Two of the four rotors on a 39 g indoor quadcopter turn anticlockwise seen from above, and this is their propeller; 100,000 a year are needed. It is pushed by hand onto a plain 1.0 mm steel shaft that stands 5.5 mm above its seat, a 3 mm face that stands 0.8 mm above the rest of the motor's top, and it runs inside a ring of 42.8 mm bore that reaches from 2.4 mm below that seat to 3.1 mm above it. It should lift 0.19 N at about 45,000 rpm, takes up to 3.4 mN m from the shaft, must leave the motor's cooling holes (six of 2 mm on a 5.7 mm circle) open below, and has to show its direction to a pilot who fits spares.

At 45,000 rpm the blades must be stiff and tough, so the propeller is moulded in PC. It is 40 mm across, which leaves 1.4 mm to the ring.

Four blades twist from about 40 degrees near the root to 17 at the tip, because the tip meets the air much faster. They are 1.0 mm thick, the wall that the moulder wants in PC, and taper to 0.7 mm at the tip. Thinner ones would be more efficient. Spin stress at the root is about 1,200 × 4,712² × (0.020² − 0.0048²) / 2 = 5 MPa, so strength is no issue.

The 9.6 mm hub is a hollow dome with a 3.1 mm boss inside, which saves mass and leaves the air a way out of the motor. The bore is not round: three flats, 0.48 mm from the axis, are crushed by the shaft and grip it, while the hub round them is spared. A lead-in cone starts the shaft. Two raised arrows show the direction. The hub's side narrows upward, for the mould's upper half. Under each blade only the lower half can form it: with the same lean it would lie up to 0.06 mm further in at the blade than at the foot, and would catch. So there the side narrows by half a degree towards the foot, and the wall grows to 1.1 mm below the blade.

The model, in CadQuery:

```python
"""Propeller CCW."""

import math
import cadquery as cq

PROP_D, BLADES, HUB_D, HUB_SHOULDER, HUB_H, HUB_WALL, HUB_DRAFT = 40, 4, 9.6, 7.4, 9.3, 1, 0.07
HUB_BOSS_D, PROP_BORE, PROP_GRIP = 3.1, 1.1, 0.96  # three flats in the bore are crushed by the shaft and spare the hub
ARROW_R, ARROW_W, ARROW_H = 3.5, 0.6, 0.2
TRAILING = -2.6  # the straight trailing edge lies this far behind the blade's axis
BLADE = [  # radius, leading edge ahead of the axis, its height, the trailing edge's height, greatest thickness
    (3.2, 2.9, 6.2, 0.6, 1.0), (6.0, 4.3, 6.3, 0.6, 1.0), (8.8, 4.8, 6.1, 0.7, 1.0), (11.6, 4.7, 5.7, 0.8, 1.0),
    (14.4, 4.1, 5.0, 1.0, 1.0), (17.2, 3.2, 4.1, 1.3, 1.0), (20.0, 1.9, 3.1, 1.7, 0.7)]
CAMBER, BLADE_EDGE = 0.06, 0.3
AEROFOIL = [(0.14, 0.85), (0.3, 1), (0.6, 1), (0.9, 0.9)]  # share of the chord from the trailing edge, share of the thickness


def camber_line(r, lead, high, low, _):
    """Trailing edge, middle and leading edge of a blade's section."""
    chord = cq.Vector(0, lead - TRAILING, high - low)
    tail = cq.Vector(r, TRAILING, low)
    return tail, tail + chord * 0.5 + cq.Vector(0, -chord.z, chord.y) * CAMBER, tail + chord


def make_blade():
    sections = []
    for row in BLADE:
        line = cq.Edge.makeSpline(list(camber_line(*row)))
        tail, lead = [[line.positionAt(end) + cq.Vector(0, 0, way * BLADE_EDGE / 2) for way in (1, -1)] for end in (0, 1)]
        edges = [cq.Edge.makeLine(*tail), cq.Edge.makeLine(*lead)]
        for way, start, end in zip((1, -1), tail, lead):
            skin = []
            for share, part in AEROFOIL:
                along = line.tangentAt(share)
                normal = cq.Vector(0, -along.z, along.y)
                skin.append(line.positionAt(share) + normal * (way * part * row[-1] / 2))
            edges.append(cq.Edge.makeSpline([start, *skin, end]))
        sections.append(cq.Wire.assembleEdges(edges))
    disc = cq.Workplane("XY").circle(PROP_D / 2 - 0.02).extrude(HUB_H, both=True)
    return cq.Workplane(obj=cq.Solid.makeLoft(sections)).intersect(disc)


def make_flank():
    """The hub's side under a blade. The mould's lower half forms it, so it narrows towards the foot."""
    sections = []
    for row in BLADE:
        tail, middle, lead = camber_line(*row)
        top = [tail + (tail - middle) * 0.03, middle, lead + (lead - middle) * 0.03]  # inside the blade, and just past its edges
        foot = [cq.Vector(lead.x, lead.y, -1), cq.Vector(tail.x, tail.y, -1)]
        sections.append(cq.Wire.makePolygon([*top, *foot], close=True))
    cone = cq.Solid.makeCone(HUB_D / 2 + 0.02, HUB_D / 2 + 0.02 + HUB_DRAFT, HUB_SHOULDER)
    return cq.Workplane(obj=cq.Solid.makeLoft(sections)).intersect(cq.Workplane(obj=cone))


def hub_body(wall):
    """The domed hub (wall 0), or what lies a wall inside it."""
    r, rise = HUB_D / 2 - wall, HUB_H - HUB_SHOULDER
    dome = ((HUB_D / 2) ** 2 + rise ** 2) / (2 * rise)
    centre, top_r = HUB_H - dome, r - HUB_DRAFT
    shoulder = (top_r, centre + math.sqrt((dome - wall) ** 2 - top_r ** 2))
    half = math.asin(top_r / (dome - wall)) / 2
    middle = ((dome - wall) * math.sin(half), centre + (dome - wall) * math.cos(half))
    return (
        cq.Workplane("XZ")
        .moveTo(0, 0)
        .lineTo(r, 0)
        .lineTo(*shoulder)
        .threePointArc(middle, (0, HUB_H - wall))
        .close()
        .revolve(360, (0, 0, 0), (0, 1, 0))
    )


def propeller_bore():
    bore = cq.Workplane("XY").polygon(3, 2 * PROP_BORE).extrude(HUB_H + 1).rotate((0, 0, 0), (0, 0, 1), 60)
    grip = cq.Workplane("XY").polygon(3, 2 * PROP_GRIP).extrude(HUB_H + 1)
    return bore.intersect(grip)


def polar(r, angle):
    return r * math.cos(math.radians(angle)), r * math.sin(math.radians(angle))


def make_arrows():
    inner, outer = ARROW_R - ARROW_W / 2, ARROW_R + ARROW_W / 2
    start, end = 50, 50 + 65
    middle = (start + end) / 2
    arrow = (
        cq.Workplane("XY", origin=(0, 0, HUB_SHOULDER))
        .moveTo(*polar(inner, start))
        .threePointArc(polar(inner, middle), polar(inner, end))
        .lineTo(*polar(inner * 0.85, end))
        .lineTo(*polar(ARROW_R, end + 22))
        .lineTo(*polar(outer * 1.1, end))
        .lineTo(*polar(outer, end))
        .threePointArc(polar(outer, middle), polar(outer, start))
        .close()
        .extrude(HUB_H - HUB_SHOULDER + ARROW_H)
    )
    return arrow.union(arrow.rotate((0, 0, 0), (0, 0, 1), 180)).intersect(hub_body(-ARROW_H))


def make_propeller_ccw():
    propeller = hub_body(0)
    for part in (make_flank(), make_blade()):
        for i in range(BLADES):
            propeller = propeller.union(part.rotate((0, 0, 0), (0, 0, 1), i * 360 / BLADES))
    boss = cq.Solid.makeCone(HUB_BOSS_D / 2 - 0.1, HUB_BOSS_D / 2, HUB_H - HUB_WALL / 2 - 0.1)
    lead_in = cq.Solid.makeCone(PROP_BORE / 2 + 0.3, PROP_GRIP / 2 - 0.02, 0.45)
    return (
        propeller
        .union(make_arrows())
        .cut(hub_body(HUB_WALL))
        .union(cq.Workplane(obj=boss))
        .cut(propeller_bore())
        .cut(cq.Workplane(obj=lead_in))
    )


result = make_propeller_ccw()
```
